The front deck closes a robot's hull and carries its arm. One a year. Datum: the robot's middle, x right, y forward.

- Frame: side walls to x ±248, a step's face at y 70, hull front at y 250. M5 threads lie under a gasket at x ±243, y 84 to 236 every 38; and at y 84 and 236, x -175 to 175 every 70.
- Arm turret at (175, 160): a 78 mm column rises through the deck. Its flange below has six M6 threads on a 106 circle, the first at 30°. Peak moment 700 N m, twist 600 N m.
- Cable connector at (62, 198): 31 mm opening, four M4 screws at ±17.
- A floor drill stands on M8 bolts at x -115 and -25, y 140 and 214, pushing 1 kN. It spans x -168 to 28 and passes 4 mm above the deck, so the screws at y 236 must be flush beneath it.
- Hosed down.

Arm and drill both load this plate, and water must stay out. I take 15 mm of stainless 304, laser-cut, with its holes drilled, countersunk and tapped.

The turret stands midway between the screw rows at y 84 and 236. Its 700 N m leaves through them as a pair of forces of 700 / 0.152 = 4.6 kN, spread over several screws. The thickness keeps the plate stiff between them. It also gives the drill's M8 bolts nearly two diameters of thread, and lets the connector's M4 holes end blind, so they cannot leak.

The column's hole is 78.4, and six countersunk M6 screws draw the flange up from below. The six screws at y 236 from x -175 to 175 are countersunk: those at x -105 and -35 lie under the drill, and the other four match them, so that the bar takes one kind of screw. The other edge screws have plain holes, also the two at y 236 and x ±243, whose heads stand clear of the drill.

The rear edge stops at y 71, which leaves a 1 mm gutter before the step.

Water could still pass the gap round the column, the connector's opening, and the screws. So the turret's flange, the connector's flange and the countersunk heads are bedded in sealant, and every screw is set in threadlocker that seals its thread. The drill's M8 holes open into the hull: their bolts stay in the deck while the drill is away, and get fresh threadlocker whenever they have been out.

The model, in build123d:

```python
"""Front deck."""

import math
from functools import cache
from build123d import *

def circle(count, pitch_d, start=0):
    """Points on a bolt circle."""
    return [polar(pitch_d / 2, start + 360 * k / count) for k in range(count)]


def grid(xs, ys):
    return [(x, y) for x in xs for y in ys]


def polar(length, angle, origin=(0, 0)):
    return origin[0] + length * math.cos(math.radians(angle)), origin[1] + length * math.sin(math.radians(angle))


PITCH = {2: 0.4, 2.5: 0.45, 3: 0.5, 4: 0.7, 5: 0.8, 6: 1, 8: 1.25, 10: 1.5, 12: 1.5, 16: 1.5, 20: 1.5, 25: 1.5}  # from M12 on, the glands' fine threads
CLEARANCE = {2: 2.4, 2.5: 2.9, 3: 3.4, 4: 4.5, 5: 5.5, 6: 6.6, 8: 9, 10: 11}
COUNTERBORE = {3: 6.5, 4: 8, 5: 10, 6: 11, 8: 15}
SUNK_HEAD = 2.24  # ISO 10642, times the thread
FRAME_HALF = 248
WALL_T = 10
HULL_FRONT = 250
RISER_Y = 70
LOW_RIM_Z = 230
FRONT_DECK_T = 15
FRONT_DECK_Z = LOW_RIM_Z + FRONT_DECK_T
RIM_XS = (WALL_T / 2 - FRAME_HALF, FRAME_HALF - WALL_T / 2)
FRONT_DECK_YS = (84, 122, 160, 198, 236)
GUTTER = 1
CROSS_XS = range(-175, 176, 70)  # the screws in the frame's cross bars, at y 84 (sill) and y 236 (bearer)
SILL_BOLTS = grid(CROSS_XS, FRONT_DECK_YS[:1])
BEARER_BOLTS = grid(CROSS_XS, FRONT_DECK_YS[-1:])
TETHER_BOLTS = grid((-17, 17), (-17, 17))
CONNECTOR_HOLE = 31
BED_LENGTH = 396
LEG_T = 28
FLOOR_SPACER = (20, 8)
UPRIGHT_BOLTS = grid((-45, 45), (-8, -82))
TURRET_AT = (175, 160)
COLUMN_D = 78
TURRET_BOLTS = circle(6, 106, 30)
ARM_CONNECTOR_AT = (62, 198)
BASED = (Align.CENTER, Align.CENTER, Align.MIN)


def top(points, z=0):
    """Seats that look up, at height z."""
    return [Pos(x, y, z) for x, y in points]


def moved(points, by):
    return [(x + by[0], y + by[1]) for x, y in points]


def outline(*corners):
    """A face through corners (x, y), or (x, y, radius) where it is rounded; a negative radius is a chamfer."""
    points, bends = [Vector(*c[:2]) for c in corners], []
    for k, corner in enumerate(corners):
        at, size = points[k], corner[2] if len(corner) > 2 else 0
        back, on = (points[k - 1] - at).normalized(), (points[(k + 1) % len(points)] - at).normalized()
        half = math.radians(back.get_angle(on)) / 2
        reach = size / math.tan(half) if size > 0 else -size
        crown = at + (back + on).normalized() * (size / math.sin(half) - size) if size > 0 else None
        bends.append((at + back * reach, crown, at + on * reach))
    edges = []
    for (start, crown, end), following in zip(bends, bends[1:] + bends[:1]):
        if start != end:
            edges.append(Edge.make_three_point_arc(start, crown, end) if crown else Edge.make_line(start, end))
        if end != following[0]:
            edges.append(Edge.make_line(end, following[0]))
    return Face(Wire(edges))


def plate(face, start, end, plane=Plane.XY, mode=Mode.ADD):
    """Extrudes a face between two heights over a plane."""
    extrude(plane.offset(start) * face, amount=end - start, dir=plane.z_dir, mode=mode)


def rod(d, start, end, at=(0, 0), mode=Mode.ADD):
    with Locations((*at, start)):
        Cylinder(d / 2, end - start, align=BASED, mode=mode)


def oblong(xs, ys, r=0):
    return outline((xs[0], ys[0], r), (xs[1], ys[0], r), (xs[1], ys[1], r), (xs[0], ys[1], r))


def hole(part, seats, steps, **record):
    """Sinks a hole of steps (diameter, depth) at each seat, and keeps it in the piece's hole table for the programs."""
    if not hasattr(part, "blank"):
        part.blank, part.holes = part.part, []
    lead = max(steps[0][0] / 4, 1) if "head" in record else 0  # a head's seat on a curved face opens above it
    corners = [(0, lead), (steps[0][0] / 2, lead), *((d / 2, -depth) for d, depth in steps[not lead:])]
    cutter = Solid.revolve(Plane.XZ * outline(*corners, *[(0, corners[-1][1])] * (corners[-1][0] > 0)), 360, Axis.Z)
    add([seat * cutter for seat in seats], mode=Mode.SUBTRACT)
    part.holes += [{"seat": seat, **record} for seat in seats]


def drill(part, seats, d, depth, reamed=False):
    hole(part, seats, [(d, 0), (d, depth)], d=d, depth=depth, reamed=reamed)


def clear(part, seats, m, depth, sunk=False, bored=0):
    """A screw's clearance hole: plain, countersunk, or counterbored so deep."""
    d = CLEARANCE[m]
    if sunk:
        head = SUNK_HEAD * m
        hole(part, seats, [(head, 0), (d, (head - d) / 2), (d, depth)], d=d, depth=depth, head=head, sunk=True)
    elif bored:
        hole(part, seats, [(COUNTERBORE[m], 0), (COUNTERBORE[m], bored), (d, bored), (d, depth)], d=d, depth=depth, head=COUNTERBORE[m], bored=bored)
    else:
        drill(part, seats, d, depth)


def tap(part, seats, m, grip, through=False):
    """A thread for a screw that enters it by grip; a blind one has the tap's run-out and the drill's point below."""
    core, threaded = m - PITCH[m], grip if through else grip + 1.5 * PITCH[m]
    depth = threaded if through else threaded + 2 * PITCH[m]
    foot = [] if through else [(core, threaded), (core, depth), (0, depth + 0.3 * core)]
    hole(part, seats, [(m, 0), (m, threaded), *foot], d=core, depth=depth, tap=m, threaded=threaded)


def finished(part):
    """The piece, with what the programs need: its shape before drilling, its turned section, its bends and its hole table."""
    piece = part.part
    piece.shop = {fact: getattr(part, fact, None) for fact in ("blank", "section", "folds")} | {"holes": getattr(part, "holes", [])}
    return piece


FLOOR_BED = Plane((-70, 222, FRONT_DECK_Z + FLOOR_SPACER[1] + BED_LENGTH + LEG_T), x_dir=(-1, 0, 0), z_dir=(0, 0, -1)).location


def in_plan(frame, spots):
    return [tuple(round(v, 3) for v in (frame * Pos(spot)).position)[:2] for spot in spots]


FLOOR_FEET = in_plan(FLOOR_BED, UPRIGHT_BOLTS)
FRONT_DECK_BOLTS = grid(RIM_XS, FRONT_DECK_YS) + SILL_BOLTS


@cache
def make_front_deck():
    with BuildPart() as deck:
        plate(oblong((-FRAME_HALF, FRAME_HALF), (RISER_Y + GUTTER, HULL_FRONT), 3), 0, FRONT_DECK_T)
        rod(COLUMN_D + 0.4, 0, FRONT_DECK_T, TURRET_AT, Mode.SUBTRACT)
        rod(CONNECTOR_HOLE, 0, FRONT_DECK_T, ARM_CONNECTOR_AT, Mode.SUBTRACT)
        tap(deck, top(moved(TETHER_BOLTS, ARM_CONNECTOR_AT), FRONT_DECK_T), 4, 8)
        clear(deck, top(FRONT_DECK_BOLTS, FRONT_DECK_T), 5, FRONT_DECK_T)
        clear(deck, top(BEARER_BOLTS, FRONT_DECK_T), 5, FRONT_DECK_T, sunk=True)  # under the upright drill
        tap(deck, top(FLOOR_FEET, FRONT_DECK_T), 8, FRONT_DECK_T, through=True)
        clear(deck, top(moved(TURRET_BOLTS, TURRET_AT), FRONT_DECK_T), 6, FRONT_DECK_T, sunk=True)
    return finished(deck)


result = make_front_deck()
```
